- Joins the fold of a drone's arm to its motor mount, and carries the leads inside.
- Datum: the tube's inner end, at the fold.
- Inner end: a 22.7 mm spigot, 30 mm long, is bonded inside. Two 3 mm dowels, level across the arm at 23 mm, back the bond.
- A lock collar with a 25.4 mm bore slides over the first 36 mm and must run freely.
- Outer end, at 150 mm: a 22.7 mm plug is bonded inside. A 3 mm dowel stands out of one flank of the plug, 3 mm from the tube's end.
- The motor mount clamps round the tube from 115 to 150 mm, through a split bush of 25.04 mm bore that begins at 107 mm. Level M3 screws pass through both flanks at 133 mm into the plug.
- The motor's axis is at 198 mm. Thrust is 40 N upwards; torque about that axis is up to 1.2 N m.
- Outdoors, in spray. 800 a year.

A stock 25 x 1 mm tube in 6061-T6 suits the collar's bore as it comes, but not surely the mount's: drawn tube can be about 0.1 mm over size, and would jam in 25.04 mm. So the part is a 150 mm length, sawn, ground to 24.9 to 25.0 mm over its outer 45 mm, drilled and anodised. Anodising adds only some 0.01 mm to the diameter.

The bending moment is greatest at the inner end: 40 N x 198 mm = 7.9 N m. With a section modulus of 435 mm3 that is 18 MPa, so there is no call for a thicker wall.

All the cross holes are 3.1 mm and go through the flanks. Upward thrust bends the tube least there, so the holes cost little strength. The hole at 23 mm takes the dowels, the one at 133 mm the screws.

A slot 3.1 mm wide and about 5 mm long, open at the outer end, slips over the plug's dowel and sets its angle. Slot and holes are cut in one set-up: any twist between the two ends would tilt the motor. Nothing stands out from the surface, which leaves the collar's path clear.

CAD program (build123d, mm):

```python
"""Arm tube, stood on its inner end at z = 0: z runs out along the arm, and the flanks face +y and -y."""

from build123d import *

WHEELBASE = 840
MOTOR_R = WHEELBASE / 2
DOWEL_D = 3
DOWEL_LOOSE = DOWEL_D + 0.1
PIVOT_X = 207
FORK_REACH = 7
FLANGE_T = 8
TUBE_DOWEL = 23  # from the tube's inner end: two flush dowels, parallel to the fold's pin, set the motor upright and back the bond
TUBE_D, TUBE_WALL = 25, 1
TUBE_X = PIVOT_X + FORK_REACH + FLANGE_T
POD_FLOOR = -47
LOCATOR_X = -65
PLUG_FLANGE = (24.8, 1)
PLUG_KEY = -4
TUBE_L = MOTOR_R + POD_FLOOR - PLUG_FLANGE[1] - TUBE_X
CUT = Mode.SUBTRACT


def tube(d, bore, length):
    with BuildPart() as part:
        with BuildSketch():
            Circle(d / 2)
            Circle(bore / 2, mode=CUT)
        extrude(amount=length)
    return part.part


LOCATOR_IN = LOCATOR_X - POD_FLOOR  # from the plug's outer end
TUBE_HOLES, TUBE_NOTCH = (TUBE_DOWEL, TUBE_L + PLUG_FLANGE[1] + LOCATOR_IN), TUBE_L + PLUG_FLANGE[1] + PLUG_KEY


def tube_notch():
    """Seen from the side, with x along the tube"""
    with BuildSketch(mode=Mode.PRIVATE) as notch:
        SlotCenterPoint((TUBE_L, 0), (TUBE_NOTCH - 0.5, 0), DOWEL_LOOSE)
    return notch.sketch


TUBE_FLANK = Plane((0, 0, 0), x_dir=(0, 0, 1), z_dir=(0, 1, 0))

with BuildPart() as arm:
    add(tube(TUBE_D, TUBE_D - 2 * TUBE_WALL, TUBE_L))
    with Locations(*[TUBE_FLANK.shift_origin((0, 0, z)) for z in TUBE_HOLES]):
        Cylinder(DOWEL_LOOSE / 2, 40, mode=CUT)
    extrude(TUBE_FLANK * tube_notch(), TUBE_D, mode=CUT)

result = arm.part
```
